Every wheel station of a tracked robot has two free-running wheels, one on each side of an aluminium carrier, on an axle that stands still; with twelve stations a vehicle, 2,400 are needed a year. The carrier grips it in a 28 mm bore, 26 mm to either side of the middle, and the wheels' bearings, 20 mm bore and 20.6 mm wide, are centred 83 mm from the middle, with inner rings that must be clamped. When a stone is drawn into the track, the pair of wheels takes 12 kN across the axle, in mud and water.

Each wheel puts 6 kN on the axle, 57 mm outside the carrier: 342 N m. At 27.6 mm diameter that is 166 MPa, again and again, so I choose 42CrMo4. On the 20 mm stub the lever is only 10.3 mm, and the stress about 81 MPa.

The middle is ground to 28.05 mm for a press fit. Next to it the shaft is 0.4 mm under the bore's size, so it slides in freely until the seat bites. A 32 mm collar, 5 mm long, stops it against the carrier's side and so centres both wheels without measuring.

The shoulders at 72.7 mm locate the bearings. The stubs end half a millimetre inside the rings' outer faces, so that a washer and a screw in the M8 thread at each end clamp the ring, not the axle. Turning suits it, with seat and stubs ground in one go to keep them in line.

The part in CadQuery (millimetres):

```python
"""Wheel axle."""

import math
import cadquery as cq

WHEEL_W = 36
WHEEL_HUB_X = 65
WHEEL_MIDDLE = WHEEL_HUB_X + WHEEL_W / 2
BEAM_W = 52
STUB_D = 20
BEARING_W = 20.6
AXLE_FIT = 0.05
STUB_PLAY = 0.015
AXLE_D, COLLAR_D, COLLAR_L, AXLE_HOLE = 28, 32, 5, (8, 24)  # thread, depth


def turned(*corners):
    """A body of revolution about z through (diameter, z) corners."""
    return cq.Workplane("XZ").polyline([(d / 2, z) for d, z in corners]).close().revolve(360, (0, 0), (0, 1))


AXLE_SHOULDER, AXLE_END = WHEEL_MIDDLE - BEARING_W / 2, WHEEL_MIDDLE + BEARING_W / 2 - 0.5  # the washer clamps the inner ring

stub, seat, side = STUB_D - STUB_PLAY, AXLE_D + AXLE_FIT, BEAM_W / 2
end = [(AXLE_D - 0.4, AXLE_SHOULDER), (stub, AXLE_SHOULDER), (stub, AXLE_END - 1), (STUB_D - 2, AXLE_END), (0, AXLE_END)]
middle = [(AXLE_D - 0.4, -side - 2), (seat, -side), (seat, side), (COLLAR_D, side), (COLLAR_D, side + COLLAR_L), (AXLE_D - 0.4, side + COLLAR_L + 4)]
axle = turned(*[(d, -z) for d, z in end[::-1]], *middle, *end)

# blind holes that end in the drill's point
diameter, depth = AXLE_HOLE
bottom = AXLE_END - depth
point = diameter / 2 * math.tan(math.radians(20))
drill = turned((0, AXLE_END), (diameter, AXLE_END), (diameter, bottom), (0, bottom - point))
axle = axle.cut(drill).cut(drill.mirror("XY"))  # M8

result = axle
```
